A router's cables plug into a panel at the rear of its welded steel frame. Behind the panel, an enclosure must keep dust off the contacts and one circuit board.

- It closes a 120 x 60 mm window in a 5 mm steel plate. Datum: the window's centre on the plate's inner face.
- It stays on the frame through stress relief at 600 °C and powder coating.
- Socket backs reach 2 mm past the datum face.
- The board is 72 x 48 mm, with M3 holes on 62 x 38 mm, and stands on 6 mm spacers.
- Leads leave through two bought entry strips, 70 x 20 mm, with M4 screws 60 mm apart and a 48 x 12 mm opening: one facing down, one toward the machine's middle.
- Room: a bearer 44 mm above the datum; a tube 52 mm below it that reaches 40 mm out from the plate; a side tube 92 mm to one side; a cross plate 99 mm from the plate.
- 300 a year.

The furnace rules out plastic and aluminium, and the part has to join a steel plate, so it is a pan laser-cut and folded from 3 mm S235. Its open rim is welded to the plate, and weld fills the corners.

At 146 x 82 mm it surrounds the window with a margin for the weld and stays 3 mm under the bearer. The depth of 72 mm leaves more than 50 mm between board and sockets for bending the leads.

The lower entry sits close to the pan's floor, 53 mm from the plate. Its strip then starts 43 mm out and clears the tube by 3 mm. The other entry is in the side wall, 33 mm from the plate.

All screws go into threads cut straight in the sheet: 3 mm gives six turns of M3 and four of M4. Nobody has to hold a nut inside a closed frame.

The model, in FreeCAD:

```python
"""Terminal box. A folded pan round the sockets' backs and the circuit board. The welds that fill its corners are left out.
The origin is the middle of the floor's outer face, 72 mm from the datum; z points to the plate, y up and x away from the machine's middle"""

import FreeCAD as App
import Part
from FreeCAD import Vector

BED_L = 1600
PLATE_Y = 8
PLATE_T = 5
BOX_W, BOX_H, BOX_D, BOX_T = 146, 82, 72, 3
ENTRY = (70, 20, 8)
ENTRY_BOLTS = 60
ENTRY_SLOT = (48, 12)
ENTRY_Y = 1534
SHEET_R = 3
BOARD_BOLTS = (62, 38)
SIDES = (-1, 1)


def spaced(count, pitch):
    return [(k - (count - 1) / 2) * pitch for k in range(count)]


def corners(width, height):
    return [(a * width / 2, b * height / 2) for a in SIDES for b in SIDES]


ENTRY_Z = ENTRY_Y - (BED_L - PLATE_Y - PLATE_T - BOX_D)
DOWNWARD = App.Rotation(Vector(1, 0, 0), 90)
SIDEWAYS = App.Rotation(Vector(0, 0, 1), -90) * DOWNWARD
ENTRIES = [App.Placement(Vector(0, -BOX_H / 2, ENTRY_Z), DOWNWARD),
           App.Placement(Vector(-BOX_W / 2, 0, ENTRY_Z + ENTRY[1]), SIDEWAYS)]


def slab(x0, x1, y0, y1, z0, z1):
    return Part.makeBox(abs(x1 - x0), abs(y1 - y0), abs(z1 - z0), Vector(min(x0, x1), min(y0, y1), min(z0, z1)))


def rounded(length, width, z0, z1, r):
    """A block along x with its two long bottom edges rounded."""
    block = slab(-length / 2, length / 2, -width / 2, width / 2, z0, z1)
    edges = [e for e in block.Edges if abs(e.CenterOfMass.x) < 1e-6 and abs(e.CenterOfMass.z - z0) < 1e-6]
    return block.makeFillet(r, edges)


def folded(length, width, leg, t, r):
    """A sheet along x with its base on z = 0 and a leg bent up at either side."""
    return rounded(length, width, 0, leg, r + t).cut(rounded(length, width - 2 * t, t, leg, r))


def slot(length, width, depth):
    """A slot along x, from z = 0 down."""
    x, r = (length - width) / 2, width / 2
    outline = Part.Wire([
        Part.LineSegment(Vector(-x, -r, 0), Vector(x, -r, 0)).toShape(),
        Part.Arc(Vector(x, -r, 0), Vector(x + r, 0, 0), Vector(x, r, 0)).toShape(),
        Part.LineSegment(Vector(x, r, 0), Vector(-x, r, 0)).toShape(),
        Part.Arc(Vector(-x, r, 0), Vector(-x - r, 0, 0), Vector(-x, -r, 0)).toShape(),
    ])
    return Part.Face(outline).extrude(Vector(0, 0, -depth))


flat = SHEET_R + BOX_T + 2
pan = folded(BOX_W - 2 * flat, BOX_H, BOX_D, BOX_T, SHEET_R)
parts = [folded(BOX_H - 2 * flat, BOX_W, BOX_D, BOX_T, SHEET_R).rotated(Vector(0, 0, 0), Vector(0, 0, 1), 90)]
for s in SIDES:
    parts.append(slab(-BOX_W / 2, BOX_W / 2, s * (BOX_H / 2 - BOX_T), s * BOX_H / 2, flat, BOX_D))
    parts.append(slab(s * (BOX_W / 2 - BOX_T), s * BOX_W / 2, BOX_T + 0.4 - BOX_H / 2, BOX_H / 2 - BOX_T - 0.4, flat, BOX_D))
pan = pan.multiFuse(parts).removeSplitter()

# M4 taps beside each entry, M3 taps under the board
tools = []
for entry in ENTRIES:
    tools.append(slot(*ENTRY_SLOT, BOX_T).transformed(entry.toMatrix()))
    for x in spaced(2, ENTRY_BOLTS):
        tools.append(Part.makeCylinder(4 / 2, BOX_T, Vector(x, 0, -BOX_T)).transformed(entry.toMatrix()))
for x, y in corners(*BOARD_BOLTS):
    tools.append(Part.makeCylinder(3 / 2, BOX_T, Vector(x, y + 2, 0)))

result = pan.cut(tools).removeSplitter()
Part.show(result)
```
